Printers set the pressure of a tabletop press with two handwheels, each on top of an upright M14 x 2 screw. 800 a year are needed.

Heights are from the hub's underside:
- A plain M14 nut below jams against the hub. A domed nut, 21 mm across flats and 25 mm high, jams from above.
- The screw's thread runs right through the hub. The hub should be 14 mm high, so that both nuts get enough thread.
- With the screw at its lowest, a steel beam lies 39 mm below, with studs standing up 12 mm from it. Fingers must fit under the rim.
- Torque: 2.5 N m in normal use, 8 N m from a strong user, in both directions. The wheel must not work loose on the screw.
- Bare, wet and inky hands; it is the part the customer touches first.

A rounded rim, dished spokes and a hub in one piece suggest a casting, and 800 a year suits sand moulds. Cast iron is strong enough: 8 N m at the rim's 43 mm radius is 62 N on each of three spokes, about 15 MPa at the hub.

The rim is 98 mm across and 12 mm thick. Its middle lies 21 mm above the hub's underside, so even at the lowest setting 42 mm stay free between rim and studs. The spokes are oval, about 11 x 8 mm, and the hub is widest at its parting, so both leave the sand cleanly. One spoke ends in a blank boss with a dimple.

The hub is faced to 14 mm and tapped M14, so it screws on and is jammed between the two nuts. An M5 set screw through its side locks it against turning back. The wheel is polished and chromed, with the thread masked.

The model, in FreeCAD:

```python
"""Handwheel."""

from math import hypot, radians, tan

import FreeCAD as App
import Part
from FreeCAD import Vector

DRAFT = 2
BARREL_R = 150
BLEND = 2
SCREW_D = 14
HUB_D = 24
HUB_H = 14
HAND_D, HAND_RIM, HAND_DISH = 98, 12, 21  # dish: from the hub's underside to the rim's middle
SPOKE_W, SPOKE_T, SPOKE_ROOT = 11, 8, 7
PAD_D, PAD_H, PAD_R = 15, 13, 39  # blank boss at the end of one spoke
HUB_SET_M, HUB_SET_ANGLE = 5, 60  # the hub is tapped, jammed between its two nuts and locked by a set screw

ORIGIN = Vector(0, 0, 0)
X_AXIS = Vector(1, 0, 0)
Z_AXIS = Vector(0, 0, 1)


def drafted(d, low, high):
    """Half the section of a boss that tapers both ways from the parting."""
    slope = tan(radians(DRAFT))
    points = [(0, low), (d / 2 + low * slope, low), (d / 2, 0), (d / 2 - high * slope, high), (0, high), (0, low)]
    return Part.Face(Part.makePolygon([Vector(x, 0, z) for x, z in points]))


def barrel(d, low, high):
    """Half the section of a hub that is widest at the parting."""
    start, middle, end = [Vector(0, d / 2 - z * z / (2 * BARREL_R), z) for z in (low, 0, high)]
    top, bottom = Vector(0, 0, high), Vector(0, 0, low)
    return Part.Face(
        Part.Wire(
            [
                Part.Arc(start, middle, end).toShape(),
                Part.makeLine(end, top),
                Part.makeLine(top, bottom),
                Part.makeLine(bottom, start),
            ]
        )
    )


def oval(x, z, width, thickness):
    """Section of a spoke, square to the x axis."""
    ellipse = Part.Ellipse(Vector(x, width / 2, z), Vector(x, 0, z + thickness / 2), Vector(x, 0, z))
    return Part.Wire([ellipse.toShape()])


def spoke_roots(wheel, hub_d):
    return [
        e
        for e in wheel.Edges
        if not e.Degenerated
        and isinstance(e.Curve, Part.BSplineCurve)
        and hypot(e.CenterOfMass.x, e.CenterOfMass.y) < hub_d / 2 + 1
    ]


HAND_R = (HAND_D - HAND_RIM) / 2


def handwheel_casting(stock=0):
    """The hub's underside on z = 0; three oval spokes rise to the rim. Stock lies on the hub's ends."""
    root_r, root_z = HUB_D / 2 - 4, SPOKE_ROOT - 1.5
    spoke = Part.makeLoft(
        [
            oval(root_r, root_z, 1.1 * SPOKE_W, 1.1 * SPOKE_T),
            oval(HAND_R, HAND_DISH, SPOKE_W, SPOKE_T),
        ],
        True,
    )
    wheel = barrel(HUB_D, -SPOKE_ROOT - stock, HUB_H - SPOKE_ROOT + stock).revolve(ORIGIN, Z_AXIS, 360)
    wheel = wheel.translated(Vector(0, 0, SPOKE_ROOT))
    rim = Part.makeTorus(HAND_R, HAND_RIM / 2, Vector(0, 0, HAND_DISH), Z_AXIS)
    wheel = wheel.fuse(rim)
    for angle in (0, 120, 240):
        wheel = wheel.fuse(spoke.rotated(ORIGIN, Z_AXIS, angle))
    wheel = wheel.makeFillet(BLEND, spoke_roots(wheel, HUB_D))

    pad = drafted(PAD_D, -PAD_H / 2, PAD_H / 2).revolve(ORIGIN, Z_AXIS, 360)
    pad = pad.translated(Vector(PAD_R, 0, HAND_DISH))
    dimple = Part.makeCone(0, 2, 1, Vector(PAD_R + 2, 0, HAND_DISH + PAD_H / 2 - 1), Z_AXIS)
    return wheel.fuse(pad).cut(dimple)


bore = Part.makeCylinder(SCREW_D / 2, HUB_H)
set_screw = Part.makeCylinder(HUB_SET_M / 2, HUB_D / 2 + 1, Vector(0, 0, SPOKE_ROOT), X_AXIS)
set_screw = set_screw.rotated(ORIGIN, Z_AXIS, HUB_SET_ANGLE)

result = handwheel_casting().cut(bore).cut(set_screw)
Part.show(result)
```
